The drone's battery is a cartridge that users slide in from the tail and pull out by hand. This is its lower part; a lid closes it at z 29.3. Datum: floor under the craft's middle, x right, y forward, z up, in mm.

- Bay: walls x ±14.1 at the floor and ±14.4 at the top; floor z 14.3 to 15.5.
- Catch: an opening in that floor, x ±6.3, rear edge y -43.75, then a slot, x ±3, out to the tail. Fingers reach the tail from below.
- Cell: 25 x 60 x 10, 31 g, centred at y -16.4, underside z 18.6, on two strips of foam tape 0.5 thick, x 6 to 12 on each side. Nothing may press on it.
- Lid: a post, x ±4, y -47.8 to -46.8, hangs from it to z 18.5.
- Charging board: underside z 23.6, x ±12.7, y 14.2 to 24.1, rear corners notched to (±11.1, 15.4). Its sockets face forward, x -12.1 to 3.6, above z 24.6, pushed hard. Its charger, at (7, 18), runs warm.
- Ends at y 25.3 and -49.8.
- 100,000 a year.

A soft cell in a child's hands needs a closed box, and ABS moulded with 1 mm walls gives one that is light and can be welded to its lid.

The latch is part of the floor: a tongue 12 mm wide and 1.4 mm thick, cut free on three sides. Its barbs drop 0.9 mm into the bay's floor. To free them, the pad 13.5 mm from the root moves by as much, which strains the plastic by 1.5 x 1.4 x 0.9 / 13.5² = 1 %. That is mild enough for daily use.

The pad pokes through the slot, and a lip stands behind it. The finger that presses the pad also pulls on the lip.

Shelves beside the tongue carry the cell and leave the latch room to move. If the pad is pressed too far, the tongue's tip meets the lid's post after 1.5 mm, before the tongue can touch the cell. Under the charging board stand ribs, and two more behind its corners take the push of a plug, so it never reaches the cell. The front wall is notched for the sockets, and slots under the charger let heat out.

The part in CadQuery (millimetres):

```python
"""Battery case."""

import math
import cadquery as cq

WALL = 1.2  # the bay's floor
DRAFT = 1.0
RIB_DRAFT = 0.6
TUB_Z = 14.3  # underside of the battery bay
BAY_Z = TUB_Z + WALL
HIP_PLAN = [(9.5, -49.8, 14), (22, -43.6, 20), (28.6, -29.8, 3), (15, -14.4, 0)]
TUB_TAIL_Y = -46.3
BOARD_T = 1.0
PLUG_X = 0
PACK_HALF, PACK_NOSE_Y, PACK_Z, PACK_WALL = 14.05, 25.3, (BAY_Z + 0.1, 29.3), 1.0
PACK_TAIL = [HIP_PLAN[0], (PACK_HALF, -47.5, 1.2)]
CELL = (25, 60, 10)
CELL_Y = -16.4
CELL_Z = 18.6
LATCH_W, LATCH_T, LATCH_Y, LATCH_BARB_Y, LATCH_BARB = 12, 1.4, (-47.5, -29.5), -43.6, 0.9
PAD_HALF = 2.7
PAD_Y = -43
PAD_PROUD = 1.5
LIP_HALF, LIP_HIGH = 9.5, 4.5  # the finger that presses the pad hooks behind this lip
CHARGER_Y = (14.2, 24.1)
CHARGER_Z = 23.6
USB_X = -8.3
CHARGER_NOTCH = (11.1, 15.4)  # the board's rear corners, which bear on two ribs when a plug is pushed in
CHARGER_CHIP = (7, 18)


def slope(degrees):
    return math.tan(math.radians(degrees))


def whole(half):
    """Both halves of an outline whose right half is given."""
    return [*half, *[(-c[0], *c[1:]) for c in reversed(half)]]


def rect(x0, x1, y0, y1, r=0):
    return [(x0, y0, r), (x1, y0, r), (x1, y1, r), (x0, y1, r)]


def outline(corners, inset, z):
    """A closed convex wire through corners (x, y, radius), listed anticlockwise, moved inward by inset."""
    points, turns = [cq.Vector(x, y, z) for x, y, _ in corners], []
    for k, (point, corner) in enumerate(zip(points, corners)):
        a = (point - points[k - 1]).normalized()
        b = (points[(k + 1) % len(points)] - point).normalized()
        half = a.getAngle(b) / 2
        inward = cq.Vector(-(a + b).y, (a + b).x, 0).normalized()
        tip = point + inward * (inset / math.cos(half))
        r = max(corner[2] - inset, 0.2) if corner[2] else 0
        reach = r * math.tan(half)
        turns.append((tip - a * reach, tip + inward * (r * (1 / math.cos(half) - 1)), tip + b * reach))
    edges = []
    for this, after in zip(turns, turns[1:] + turns[:1]):
        if (this[2] - this[0]).Length > 1e-6:
            edges.append(cq.Edge.makeThreePointArc(*this))
        if (after[0] - this[2]).Length > 1e-6:
            edges.append(cq.Edge.makeLine(this[2], after[0]))
    return cq.Wire.assembleEdges(edges)


def prism(corners, z0, z1, draft, inset=0.0, true_at=None):
    """An outline drawn from z0 to z1, narrowing that way by its draft. It has its given size at z0, or at true_at."""
    way, level = math.copysign(1, z1 - z0), z0 if true_at is None else true_at
    wires = [outline(corners, inset + (z - level) * way * slope(draft), z) for z in (z0, z1)]
    return cq.Workplane(obj=cq.Solid.makeLoft(wires, True))


def along(profile, half):
    """A profile in y and z, drawn along x from -half to half."""
    return cq.Workplane("YZ", origin=(-half, 0, 0)).polyline(profile).close().extrude(2 * half)


def pack_plan():
    return whole([*PACK_TAIL, (PACK_HALF, PACK_NOSE_Y, 1.6)])


def pack(inset=0.0):
    return prism(pack_plan(), PACK_Z[1] + inset, PACK_Z[0] + inset, RIB_DRAFT, inset, true_at=PACK_Z[1])


def socket_notch():
    z = CHARGER_Z + BOARD_T - 0.1
    return prism(rect(USB_X - 3.9, PLUG_X + 3.7, PACK_NOSE_Y - 2, 70), z, PACK_Z[1] + 1, -DRAFT)


def charger_vents(z0, z1):
    """Slots under the charger."""
    x, y = CHARGER_CHIP
    return (
        cq.Workplane("XY", origin=(x, y + 1, z0))
        .rarray(2.4, 1, 3, 1)
        .rect(1.2, 5)
        .extrude(z1 - z0)
        .edges("|Z")
        .fillet(0.5)
    )


def pull_lip():
    z0, z1 = PACK_Z[0] + 0.5, PACK_Z[0] - LIP_HIGH
    hollow = prism(rect(1.2 - LIP_HALF, LIP_HALF - 1.2, LATCH_Y[0] - 1, 0, 1.2), z1 - 1, z0 + 1, RIB_DRAFT, true_at=PACK_Z[0])
    return (
        prism(pack_plan(), z0, z1, RIB_DRAFT, true_at=PACK_Z[1])
        .intersect(prism(rect(-LIP_HALF, LIP_HALF, -60, TUB_TAIL_Y - 0.3), z0, z1, RIB_DRAFT))
        .cut(hollow)
    )


z, (tip, root), half = PACK_Z[0], LATCH_Y, LATCH_W / 2
floor = z + PACK_WALL
case = pack().cut(pack(PACK_WALL)).cut(socket_notch()).cut(charger_vents(z - 1, floor + 1))

# the latch: a thickened tongue in the floor, with a barb on each side of its finger pad, and the lip behind it
tongue = along([(tip, floor - 0.2), (root + 6, floor - 0.2), (root + 6, floor), (root + 3, z + LATCH_T), (tip, z + LATCH_T)], half)
slot = (
    cq.Workplane("XY", origin=(0, 0, z - 1))
    .polyline(whole([(half + 1, tip - 1), (half + 1, root), (half, root), (half, tip)]))
    .close()
    .extrude(LATCH_T + 1.2)
)
barb = along(
    [(LATCH_BARB_Y, z + 0.2), (LATCH_BARB_Y, BAY_Z - LATCH_BARB), (LATCH_BARB_Y + 0.6, BAY_Z - LATCH_BARB), (LATCH_BARB_Y + 3.4, z + 0.2)],
    half - 0.1,
)
pad = along(
    [(PAD_Y - 0.95, z + 0.2), (PAD_Y - 0.65, TUB_Z - PAD_PROUD), (PAD_Y + 0.65, TUB_Z - PAD_PROUD), (PAD_Y + 0.95, z + 0.2)],
    PAD_HALF,
)
case = case.union(tongue).cut(slot).union(barb).union(pad).union(pull_lip())

# shelves that keep the cell clear of the latch, ribs under the board, and the stops behind it
shelf_y = (LATCH_BARB_Y - 0.6, CELL_Y + CELL[1] / 2 - 1)
shelves = (
    cq.Workplane("XY", origin=(0, shelf_y[0], floor - 0.2))
    .pushPoints([(x, 0) for x in (-10.6, -8, 8, 10.6)])
    .box(1, shelf_y[1] - shelf_y[0], CELL_Z - 0.5 - (floor - 0.2), centered=(True, False, False))
)
case = case.union(shelves)
x, y = CHARGER_NOTCH
for middle in (y + 2, CHARGER_Y[1] - 2):
    rib = prism(rect(x + 0.4, PACK_HALF - 0.6, middle - 0.5, middle + 0.5), CHARGER_Z, floor - 0.2, -RIB_DRAFT)
    case = case.union(rib).union(rib.mirror("YZ"))
stop = prism(rect(x + 0.15, PACK_HALF - 0.4, y - 1.4, y, 0.4), CHARGER_Z + BOARD_T + 1.2, floor - 0.2, -RIB_DRAFT, true_at=CHARGER_Z)
case = case.union(stop).union(stop.mirror("YZ"))

result = case
```
